Pupils should see a robot's main board but not touch it. We need its cover, 3,000 a year.

Datum: top of the board, centreline, 51 mm behind the board's front edge; y rearward, mm. The board spans x ±45, y -51 to 30.
- Four standoffs, 10 high, M3: x ±40.5, y 18.5 and x ±29, y -36.
- Reset button, 13 high, at x -27, y -11, pressed by finger.
- Buzzer at x -8, y -30.
- Three lead plugs at (37, -14.5), (37, -4) and (-37, -4). Their leads leave upwards and bend over.
- Must stay open from above: sockets at x ±19.5, whose rear faces are at y -44.75, and a microphone at (10, -45.5).
- The robot's hood is 18.4 above the board.

See-through and flat points to clear acrylic, laser-cut with its protective film on. Every opening is then free of tooling. At 2 mm thick on 10 mm standoffs, with M3 screw heads on top, it ends about 4 mm under the hood.

The front edge stops at y -42, which leaves the front sockets and the microphone open. The sheet is 82 mm wide over most of its length. That would cut through the rear screw holes at x ±40.5, so two ears widen it to 89 mm there and leave 2.3 mm beside each hole.

The reset button rises 1 mm through a 6 mm hole, and a second such hole lets the buzzer out. Above each lead plug a small window, 3.2 × 7.75 mm, gives the wires room to bend over. The screw holes are 3.4 mm, loose enough for the scatter of four standoffs.

The part in CadQuery (millimetres):

```python
"""Board cover. z = 0 is its underside, 10 mm above the top of the board; x and y are the brief's."""

import cadquery as cq

ACRYLIC = 2
M3_LOOSE = 3.4
CORNER_R = 2
BOARD_END = 30
COVER_SCREWS = ((40.5, 18.5), (29, -36))
COVER_HALF, COVER_FRONT, COVER_EAR, COVER_EAR_FROM = 41, -42, 44.5, 14
RESET_AT = (-27, -11)
BUZZER_AT = (-8, -30)
COVER_HOLE_D = 6
PICO_SIZE = (6.75, 3.2, 4.2)
BUS_PORTS = [(37, -14.5, 90), (37, -4, 90), (-37, -4, -90)]  # head, line board, expression board
SIDES = (1, -1)


def both(points):
    """The points and their twins on the other side."""
    return [(side * p[0], *p[1:]) for p in points for side in SIDES]


def whole(half):
    """A symmetric outline from its right half."""
    return [*half, *[(-p[0], *p[1:]) for p in reversed(half)]]


inner_corners = cq.selectors.BoxSelector(
    (-COVER_HALF - 1, COVER_EAR_FROM - 1, -1),
    (COVER_HALF + 1, COVER_EAR_FROM + 1, ACRYLIC + 1),
)

cover = (
    cq.Workplane("XY")
    .polyline(whole([(COVER_HALF, COVER_FRONT), (COVER_HALF, COVER_EAR_FROM), (COVER_EAR, COVER_EAR_FROM), (COVER_EAR, BOARD_END)]))
    .close()
    .extrude(ACRYLIC)
    .edges("|Z").edges(inner_corners).fillet(1)
    .edges("|Z and (<X or >X)").fillet(CORNER_R)
    .edges("|Z and <Y").fillet(3)
    .faces(">Z").workplane(origin=(0, 0, 0))
    .pushPoints(both(COVER_SCREWS)).hole(M3_LOOSE)
    .faces(">Z").workplane(origin=(0, 0, 0))
    .pushPoints([RESET_AT, BUZZER_AT]).hole(COVER_HOLE_D)
)

# windows over the sensor plugs
windows = (
    cq.Workplane("XY")
    .pushPoints([port[:2] for port in BUS_PORTS])
    .rect(PICO_SIZE[1], PICO_SIZE[0] + 1)
    .extrude(ACRYLIC)
    .edges("|Z").fillet(1)
)

result = cover.cut(windows)
```
